On top of a rover's soil probe case this part guides the probe's tube and closes the box. From the tube's axis, x to the left and y rearward: front and back walls stand at y = -27 and 45 mm, side panes at x = ±73 mm. Screws enter from the walls at x = ±58 and from the panes at y = -21 and 39, all 4 mm below the top. A pressed bush for the tube is 39 mm across; a cable sleeve at (61, -5) is 18 mm. From below, a 42.3 mm square motor at (-47, 9) rises to 3.1 mm under the top, and an 8 mm guide rod at (45, 0) to 3.3 mm. A terminal strip hangs from screws at (22, 29) and (58, 29). Jolts press the tube sideways with 50 N. Yearly need: one.

The walls' screws need threads in the plate's edge, so it must be thick. I cut it by laser from 7.94 mm aluminium 6061-T6, mill the seats and tap the edges in a jig. M4 threads, 9 mm deep, face the front and back walls; M3 threads, 7.5 mm deep, face the panes. The thickness also gives the tube's bush an 8 mm seat in its 39 mm hole, against the sideways jolts.

The motor would not fit below a plain plate. A 44 mm square pocket, 5.5 mm deep, takes its end with 0.6 mm to spare above and leaves 2.4 mm of metal as a lid. The pocket stops short of the edge threads.

A blind 8.1 mm seat, 5 mm deep, holds the guide rod's end sideways. The 18 mm cable hole goes through, and two blind M3 threads carry the terminal strip.

The part in CadQuery (millimetres):

```python
"""Case roof. Its underside lies on z = 0; y counts from the rover's front axle, so the tube's axis stands at x = 0, y = 643."""

import cadquery as cq

PITCH = {3: 0.5, 4: 0.7}
WIDE_SLEEVE = (15, 18, 14, 22)
CASE_Y, CASE_X, CASE_T, SHELF_T, PANE_T = (613, 691), 75, 3.04, 7.94, 2  # the case's outside, then the thickness of its walls, plates and panes
PROBE_Y = 643
FEED_X, FEED_Y, GUIDE_X, GUIDE_D, GUIDE_SEAT = -47, 652, 45, 8, 5
STEPPER_ROOM, STEPPER_ROOM_R, STEPPER_ROOM_DEEP = 44, 6, 5.5  # the motor's end stands in a pocket of the roof, so that the feed has the case's whole height
UP = (0, 0, 1)
BACK = (0, 1, 0)
FRONT = (0, -1, 0)
ON = (True, True, False)


def pilot_of(d, depth):
    """Diameter and depth of the drill that goes before a tap."""
    return round(d - PITCH[d], 2), depth + 3 * PITCH[d]


def tap(part, d, depth, way, spots):
    """Cuts tapped holes and their pilots into the part."""
    pilot_d, pilot_depth = pilot_of(d, depth)
    for spot in spots:
        plane = cq.Plane(origin=spot, normal=way)
        part = part.cut(cq.Workplane(plane).circle(d / 2).extrude(depth))
        part = part.cut(cq.Workplane(plane).circle(pilot_d / 2).extrude(pilot_depth))
    return part


CASE_IN_Y, CASE_IN_X = (CASE_Y[0] + CASE_T, CASE_Y[1] - CASE_T), CASE_X - PANE_T
CASE_SCREW_X = (-58, 58)
PANE_SCREW_Y = (622, 682)
CASE_MID_Y = sum(CASE_Y) / 2
TOP_BUSH = (35, 39, 26, 47)
CASE_CABLE = (61, 638)
STRIP_AT = (40, 672)
STRIP_HOLES = 36

roof = (
    cq.Workplane("XY", origin=(0, CASE_MID_Y, 0))
    .box(2 * CASE_IN_X, CASE_IN_Y[1] - CASE_IN_Y[0], SHELF_T, centered=ON)
    .cut(cq.Workplane("XY").moveTo(0, PROBE_Y).circle(TOP_BUSH[1] / 2).extrude(SHELF_T))
    .cut(cq.Workplane("XY").moveTo(*CASE_CABLE).circle(WIDE_SLEEVE[1] / 2).extrude(SHELF_T))
    .cut(cq.Workplane("XY").moveTo(GUIDE_X, PROBE_Y).circle((GUIDE_D + 0.1) / 2).extrude(GUIDE_SEAT))
)

roof = tap(roof, 3, 5, UP, [(STRIP_AT[0] + s * STRIP_HOLES / 2, STRIP_AT[1], 0) for s in (-1, 1)])
for way, y in zip((BACK, FRONT), CASE_IN_Y):
    roof = tap(roof, 4, 9, way, [(x, y, SHELF_T / 2) for x in CASE_SCREW_X])
for s in (-1, 1):
    roof = tap(roof, 3, 7.5, (-s, 0, 0), [(s * CASE_IN_X, y, SHELF_T / 2) for y in PANE_SCREW_Y])

stepper_room = (
    cq.Workplane("XY", origin=(FEED_X, FEED_Y, 0))
    .box(STEPPER_ROOM, STEPPER_ROOM, STEPPER_ROOM_DEEP, centered=ON)
    .edges("|Z")
    .fillet(STEPPER_ROOM_R)
)

result = roof.cut(stepper_room)
```
